All oil for a six-legged hydraulic machine passes through one block, which stands on a steel plate at the machine's centre. Angles are counted round its upright axis.

- Two legs are served from each of the directions 30°, 150° and 270°.
- Every leg takes one pressure and one return hose, DN25 with M33x2 adapters, and one pilot feed and one drain hose, DN8 with M18x1.5.
- Supply arrives from 210°: pressure and return on SAE J518 code 62 flanges, 1 1/2 inch, 113 x 95 mm; pilot feed and drain on M22x1.5.
- An accumulator joins the pressure side from 330°, on the same flange size.
- Pressure is 210 bar, return 14 bar. Peak flow is 1,140 L/min.
- Gauges and a spare return connection are wanted.
- It must come off the plate without access from below.
- 12 a year.

Hoses from five directions, all multiples of 60° apart, suggest a hexagon: every port then sits square in a flat face. I mill it from C45, 317.5 mm across flats and 275 mm high. One solid piece has no inner joints to leak at 210 bar.

Each kind of oil has its own level: pressure at 52 mm, return at 152, drain at 217 and pilot feed at 254. On each level the legs' drillings cross near the middle, so they form their own ring main and need no plugged cross holes. The two large levels lie 100 mm apart because the supply flanges are 95 mm wide; 5 mm remains between them.

The inlet bores are 36 mm. At 1,140 L/min the oil runs at 19 m/s there, which is acceptable for short peaks.

The face at 330° also has a spare return port and two gauge ports, and the top has another spare. Three M12 screws go down through the whole block between the drillings, with sunk heads. Their holes are drilled from both ends.

The block weighs some 170 kg, so the top has an M16 hole, 30 mm deep, in its middle for a lifting eye. The M16 holes of the top's spare port lie more than 90 mm to one side of the axis, and hung from those it would tip. The drillings leave a core 40 mm across free in the middle, so 12 mm of steel remains round the thread.

The model, in FreeCAD:

```python
"""Distribution block."""

import math
import FreeCAD as App
import Part
from FreeCAD import Vector

X, Y, Z = Vector(1, 0, 0), Vector(0, 1, 0), Vector(0, 0, 1)
THIRDS = (0, 120, 240)
BLOCK_AF, BLOCK_H = 317.5, 275
BLOCK_SCREW_R, BLOCK_SCREW_ANGLE = 152, 67  # three sunk screws go in from above, between the drillings
BLOCK_T, BLOCK_P, BLOCK_X, BLOCK_DRAIN = (36, 152), (60, 52), (28, 254), (28, 217)  # ports: sideways, height; the inlets' flanges, 95 wide, lie 100 apart
HEAD_SEAT_D = 20
HEAD_SEAT = 13

# A four-bolt port to SAE J518 code 62, 1 1/2 inch
INLET_BOLTS = (79.4, 36.5)
INLET_SCREW = 16
INLET_BORE = 36


def polar(r, angle, z=0):
    return Vector(r * math.cos(math.radians(angle)), r * math.sin(math.radians(angle)), z)


def spot(at, z, x=None):
    """A place with its z along z, and its x as near to x as can be."""
    z = Vector(z).normalize()
    if x is None:
        x = X if abs(z.x) < 0.9 else Y
    x = (x - z * x.dot(z)).normalize()
    return App.Placement(at, App.Rotation(x, z.cross(x), z, "ZXY"))


def way(place, along):
    return place.Rotation.multVec(along)


def hexagon(across_flats, z):
    corner = across_flats / 2 / math.cos(math.radians(30))
    return Part.Face(Part.makePolygon([polar(corner, 60 * (i % 6), z) for i in range(7)]))


def bore(at, into, d, depth, thread=(), tip=118):
    """A drilled hole. Where it is tapped, thread is (diameter, depth); tip is the drill's angle."""
    r, lead = d / 2, 2 if thread else 0.5
    if thread:
        end = min(thread[1], depth)
        mouth = [(thread[0] / 2, -lead), (thread[0] / 2, end), (r, end)]
    else:
        mouth = [(r, -lead)]
    cone = r / math.tan(math.radians(tip / 2)) if tip < 180 else 0
    points = [(0, -lead), *mouth, (r, depth), (0, depth + cone), (0, -lead)]
    section = Part.Face(Part.makePolygon([Vector(x, 0, z) for x, z in points]))
    hole = section.revolve(Vector(0, 0, 0), Z, 360)
    hole.Placement = spot(at, into)
    return hole


COARSE = {4: 0.7, 5: 0.8, 6: 1, 8: 1.25, 10: 1.5, 12: 1.75, 16: 2, 20: 2.5}


def tapped(at, into, d, deep, pitch=None, drilled=None, tip=118):
    pitch = pitch or COARSE[d]
    return bore(at, into, math.floor((d - pitch) * 10 + 1e-6) / 10, drilled or deep + 2 * pitch + 0.5, (d, deep), tip)


def drilled(at, into, d, depth, tip=118):
    return bore(at, into, d, depth, (), tip)


MID_PLUG = (14, 1.5, 12)
MID_PORT = (18, 1.5, 12)
LINE_PORT = (22, 1.5, 14)
HOSE_PORT = (33, 2, 18)


def passage(at, into, d, depth, port):
    """A drilling with a port at its mouth: the tapped hole, then the drilling."""
    return tapped(at, into, port[0], port[2] + 1.5 * port[1], port[1], port[2] + 3.2 * port[1], 180 if port[0] > 25 else 118), drilled(at, into, d, depth)


def flange_bolts(place):
    return [place.multVec(Vector(i * INLET_BOLTS[0] / 2, j * INLET_BOLTS[1] / 2, 0)) for i in (1, -1) for j in (1, -1)]


def flange_taps(place):
    return [tapped(at, -way(place, Z), INLET_SCREW, 1.6 * INLET_SCREW) for at in flange_bolts(place)]


def block_port(angle, port, side=1):
    """A place on one of the distribution block's six faces, with x to the side and z outward."""
    return spot(polar(BLOCK_AF / 2, angle, port[1]) + polar(side * port[0], angle + 90), polar(1, angle), polar(side, angle + 90))


def block_passage(place, d, depth, port):
    return passage(place.Base, -way(place, Z), d, depth, port)


MAIN_LEVELS = (BLOCK_T, BLOCK_P)
LEG_PORTS = {port: [block_port(turn - 90, port, side) for turn in THIRDS for side in (-1, 1)] for port in (*MAIN_LEVELS, BLOCK_X, BLOCK_DRAIN)}
INLETS = [block_port(210, (0, port[1])) for port in MAIN_LEVELS]
SMALL_INLETS = [block_port(210, (0, port[1])) for port in (BLOCK_X, BLOCK_DRAIN)]
SPARE_PORTS = [block_port(330, (0, BLOCK_T[1])), spot(polar(110, 210, BLOCK_H) + polar(20, 300), Z, polar(1, 300))]
GAUGE_PORTS = [block_port(330, (0, port[1])) for port in (BLOCK_X, BLOCK_DRAIN)]
ACCU_PORT = block_port(330, (0, BLOCK_P[1]))
BIG_PORTS = [*INLETS, *SPARE_PORTS, ACCU_PORT]
BLOCK_SCREWS = [polar(BLOCK_SCREW_R, BLOCK_SCREW_ANGLE + turn) for turn in THIRDS]
BLOCK_SEATS = [drilled(at + Z * BLOCK_H, -Z, HEAD_SEAT_D, HEAD_SEAT, 180) for at in BLOCK_SCREWS]
BLOCK_HOLES = [
    *(hole for port in MAIN_LEVELS for place in LEG_PORTS[port] for hole in block_passage(place, 24 + (place.Base.cross(way(place, Z)).z > 0), 202, HOSE_PORT)),
    *(hole for port in (BLOCK_X, BLOCK_DRAIN) for place in LEG_PORTS[port] for hole in block_passage(place, 15 + (place.Base.cross(way(place, Z)).z > 0), 180, MID_PORT)),
    *(drilled(place.Base, -way(place, Z), INLET_BORE, 120) for place in (*INLETS, SPARE_PORTS[0], ACCU_PORT)),
    drilled(SPARE_PORTS[1].Base, -Z, 20, BLOCK_H - BLOCK_T[1]),
    tapped(Vector(0, 0, BLOCK_H), -Z, 16, 30),  # for a lifting eye, in the core that the drillings leave free
    *(hole for place in BIG_PORTS for hole in flange_taps(place)),
    *(hole for place in SMALL_INLETS for hole in block_passage(place, 12, 130, LINE_PORT)),
    *(hole for place in GAUGE_PORTS for hole in block_passage(place, 11, 130, MID_PLUG)),
    *(drilled(at + Z * z, into, 13, BLOCK_H / 2 + 1) for at in BLOCK_SCREWS for z, into in ((0, Z), (BLOCK_H, -Z)))]


part = hexagon(BLOCK_AF, 0).extrude(Z * BLOCK_H)
part = part.cut(BLOCK_HOLES + BLOCK_SEATS).removeSplitter()

result = part
Part.show(result)
```
